We need a clear cover for the dot display of a classroom cube. Children will press on it with a finger, up to 20 N, and the display behind must not feel it.

Heights are from the inner face of the cube's front wall. The wall has a square rebate, 23.4 across with 1.6 corner radii. Its floor is at 1.7 and its rim at 3.1. The floor is a ledge 1.2 wide round a 21.0 square opening. The display is 20.2 square, centred in the opening, with its face at 3.0. The cover may stand out to 7. Make it for 3,000 a year.

Clear polycarbonate, injection moulded: it stays transparent and doesn't splinter when a cube is dropped.

The shape is a shallow cap, so that its walls carry a push down to the ledge. It is 23.2 square with 1.5 corners, 0.1 clear of the rebate on each side. Walls and face are 1.1 thick. That leaves 21.0 inside at the foot, 0.4 clear of the display all round. The foot's outer edge is bevelled over 0.3 to find the rebate and leave room for cement.

The outer face is at 5.5, so its inside is 1.4 in front of the display. Simply supported, the face sinks about 0.0116 x 20 x 21² / 300 = 0.34 mm under the finger, where 300 N mm is the plate's stiffness. The sides have 1 degree of draft, and the front edge a 0.4 radius.

CAD program (build123d, mm):

```python
"""Matrix window."""

from build123d import *

ADD, CUT = Mode.ADD, Mode.SUBTRACT
DRAFT = 1.0
LEAD_IN = 0.3  # chamfer where one piece enters another
WALL = 2.5
WINDOWS = {"digit": (23.2, 21.0, 2.0), "matrix": (23.2, 23.2, 3.0), "distance": (17.0, 15.0, 3.5)}  # wide, high, proud
WINDOW_T, WINDOW_R, WINDOW_SEAT = 1.1, 1.5, 1.7


def pad(w, h, r, z0, z1, draft=0.0, at=(0, 0), mode=ADD):
    """A rounded rectangle, w by h at z0, drawn to z1 and narrowing by the draft."""
    with BuildSketch(Plane((*at, z0), (1, 0, 0), (0, 0, z1 - z0))) as outline:
        RectangleRounded(w, h, r)
    extrude(outline.sketch, abs(z1 - z0), taper=draft, mode=mode)


def rim_at(part, z):
    """The outer edges of the flat faces at one height."""
    return [e for f in part.faces().filter_by(Plane.XY) if abs(f.center().Z - z) < 1e-4 for e in f.outer_wire().edges()]


kind = "matrix"

w, h, proud = WINDOWS[kind]
face = WALL + proud
with BuildPart() as cap:
    pad(w, h, WINDOW_R, WINDOW_SEAT + LEAD_IN, face, DRAFT)
    fillet(rim_at(cap, face), 0.4)
    pad(w, h, WINDOW_R, WINDOW_SEAT + LEAD_IN, WINDOW_SEAT, 30)
    pad(w - 2 * WINDOW_T, h - 2 * WINDOW_T, WINDOW_R - WINDOW_T, WINDOW_SEAT, face - WINDOW_T, DRAFT, mode=CUT)

result = cap.part
```
